The rotor shaft of a 200 W servo motor passes 1.91 N m at peak to a pinion and turns at up to 4,500 rpm. Counting rearward from the motor's mounting face, it carries the pinion on a 10 h6 end that starts at -17 mm, a bearing of 15 mm bore from -1.5 to 7.5 mm, a steel core of 16 mm bore from 13.5 to 36 mm with a 1.2 mm ring against each end, a bearing of 10 mm bore from 38 to 46 mm, and an encoder hub of 7 mm bore that must stand exactly at 47.5 mm, is 4.8 mm deep inside and is held by an axial M3 screw. The pinion pushes with 245 N sideways at -12 mm and 68 N rearward along the axis; 20,000 shafts are made a year.

Every seat must run true to the others, so the shaft is turned in C45 and then ground between its own centres. The rear centre is also the M3 thread for the encoder hub.

Diameters rise from the stub to a 19 mm collar and fall again behind it, so each part slides on from its own end. The collar stops the front bearing at 7.5 mm and the front ring at 12.3 mm. A short 14 mm step sets the rear bearing at 38 mm.

The 10 mm stub ends at -4 mm. There the side load acts on 8 mm of lever and gives 20 MPa in bending, which C45 bears easily, with a 0.6 mm root radius. The core's seat is 16.03 mm for a press fit, and the bearing seats are slightly oversize so that the rings do not creep.

The tail ends at 52 mm, 0.3 mm short of the hub's floor. The screw therefore clamps the hub on the shoulder at 47.5 mm.

The part in CadQuery (millimetres):

```python
"""Shaft."""

from math import radians, tan
import cadquery as cq

REAR_AT = 44
CHAMFER = 0.3
FRONT_BEARING = (15, 32, 9)  # 6002, clearance C3: bore, outside, width
FRONT_BEARING_AT = -1.5
HUB_END = FRONT_BEARING_AT + FRONT_BEARING[2]
STACK_AT, LAYERS, LAYER_T = 13.5, 45, 0.5
STACK_L = LAYERS * LAYER_T
STACK_END = STACK_AT + STACK_L
STUB_D, STUB_L, STUB_CHAMFER, STUB_ROOT_R, SHOULDER_AT = 10, 17, 0.6, 0.6, -4  # 10 h6, for the gear head's pinion
CENTRE_D, CENTRE_PILOT_D, CENTRE_DEPTH = 2.6, 1.6, 3
COLLAR_D, CORE_SEAT_D, REAR_COLLAR_D, TAIL_D, TAIL_END = 19, 16, 14, 7, 52
TAIL_CENTRE_D, TAIL_THREAD_L, TAIL_HOLE_L = 4.2, 7, 8  # a tapped centre hole
STUB_FIT, FRONT_FIT, REAR_FIT = 0.005, 0.01, 0.005  # h6; m5, which carries the thrust; k5
CORE_FIT = 0.03
BALANCE_T = 1.2
REAR_BEARING = (10, 26, 8)  # 6000
WEB_AT = 2
REAR_HUB_AT = WEB_AT - REAR_BEARING[2]
REAR_BEARING_AT = REAR_AT + REAR_HUB_AT
HUB_AT = 47.5
HUB_PLAY = 0.02
HUB_SCREW_D = 3


def lean(height, angle):
    """How deep a cone goes over a width of radius, at this angle from the shaft's end face."""
    return height * tan(radians(angle))


SHAFT_STEPS = [
    (STUB_D - STUB_FIT, SHOULDER_AT, STUB_CHAMFER),
    (FRONT_BEARING[0] + FRONT_FIT, HUB_END, 0.5),
    (COLLAR_D, STACK_AT - BALANCE_T, CHAMFER),
    (CORE_SEAT_D + CORE_FIT, STACK_END + BALANCE_T + 0.3, 0.5),
    (REAR_COLLAR_D, REAR_BEARING_AT, CHAMFER),
    (REAR_BEARING[0] + REAR_FIT, HUB_AT, 0.5),
    (TAIL_D - HUB_PLAY, TAIL_END, CHAMFER),
]


def shaft_profile():
    """(radius, z) from the stub's end to the tail's."""
    points, start = [], -STUB_L
    for k, (d, end, edge) in enumerate(SHAFT_STEPS):
        r = d / 2
        points += [(r - edge, start), (r, start + edge), (r, end)] if k <= 2 else [(r, start), (r, end - edge), (r - edge, end)]
        start = end
    return points


def centre_hole(mouth_d, *bores):
    """(radius, depth) from a 60 degree mouth through (diameter, depth) bores to the drill's point."""
    points, start = [(mouth_d / 2, 0)], lean((mouth_d - bores[0][0]) / 2, 60)
    for d, depth in bores:
        points += [(d / 2, start), (d / 2, depth)]
        start = depth
    return [*points, (0, depth + lean(d / 2, 31))]


front = centre_hole(CENTRE_D, (CENTRE_PILOT_D, CENTRE_DEPTH))
rear = centre_hole(TAIL_CENTRE_D, (HUB_SCREW_D, TAIL_THREAD_L), (HUB_SCREW_D - 0.5, TAIL_HOLE_L))
outside = shaft_profile()
shaft = (
    cq.Workplane("XZ")
    .polyline([(r, depth - STUB_L) for r, depth in front[::-1]] + outside + [(r, TAIL_END - depth) for r, depth in rear])
    .close()
    .revolve(360, (0, 0), (0, 1))
)

# the stub's root, at the shoulder
reach = STUB_D / 2 + 1
root = cq.selectors.BoxSelector(
    (-reach, -reach, SHOULDER_AT - 0.1), (reach, reach, SHOULDER_AT + 0.1), boundingbox=True
)
result = shaft.edges(root).fillet(STUB_ROOT_R)
```
